Sound has to get from a small hole in a camera's front window to the microphone on a circuit board behind it, without leaking in from the speaker in the same housing.

- Microphone: a round can, 4 mm across and 1.7 mm high, soldered to the board, with its port in the middle of its front.
- Window: its inner face is 6.7 mm from the board, and its hole, 1.5 mm across, lies on the microphone's axis.
- The distance can vary by a few tenths of a millimetre, and the seal must hold all the same.
- Between 5 and 6.7 mm from the board the part passes a gap 5.5 mm wide.
- It is pushed on by hand, with no glue, and must stay on while the board is fitted.
- -20 to 45 °C, indoors.
- 100,000 a year.

A soft tube that is slightly too long seals at both ends and takes up the tolerance, so I mould it in silicone, which stays soft at -20 °C. It is 7.2 mm long in a space of 6.7 mm, so the window squeezes it by 0.5 mm.

The wide end has a bore of 3.76 mm, 6% under the microphone's 4 mm, and grips the can by its own stretch. The outside is 5.4 mm there and narrows to a 3.9 mm nose from 3.4 mm above the board, which passes the 5.5 mm gap with 0.8 mm each side.

Inside, the bore closes from the can to a channel of about 2.1 mm and then to 1.7 mm at the nose. That is a little wider than the window's hole, so a small offset doesn't cover it.

The model, in FreeCAD:

```python
"""Microphone boot."""

import math
import FreeCAD as App
import Part
from FreeCAD import Vector

HEAD_WALL = 1.6
SLIM_DRAFT = 0.55
TRACK = 13.3
WINDOW_R = 32.3
WALL_DRAFT = 0.7  # degrees; the window leans in a little toward its top
MIC_Z = -11.4
MIC_HOLE_D = 1.5
LIGHT_Z = 24
MIC_D = 4
MIC_H = 1.7
BOOT_D = 5.4
BOOT_NOSE_D = 3.9
BOOT_SQUEEZE = 0.5


def lean(height, angle=SLIM_DRAFT):
    return abs(height) * math.tan(math.radians(angle))


def outline(points):
    """A polygon on the XZ plane."""
    corners = [Vector(x, 0, z) for x, z in points]
    return Part.Face(Part.makePolygon(corners + corners[:1]))


window_r = lambda z: WINDOW_R - lean(z + TRACK, WALL_DRAFT)

long, grip_r = window_r(MIC_Z) - HEAD_WALL - LIGHT_Z + BOOT_SQUEEZE, 0.94 * MIC_D / 2  # stretched over the microphone
boot = outline([(grip_r, 0), (BOOT_D / 2, 0), (BOOT_D / 2 - 0.05, MIC_H + 0.9), (BOOT_NOSE_D / 2, MIC_H + 1.7), (BOOT_NOSE_D / 2 - 0.1, long),
                (MIC_HOLE_D / 2 + 0.1, long), (MIC_HOLE_D / 2 + 0.3, MIC_H + 0.9), (grip_r, MIC_H + 0.1)]).revolve(Vector(0, 0, 0), Vector(0, 0, 1), 360)

result = boot
Part.show(result)
```
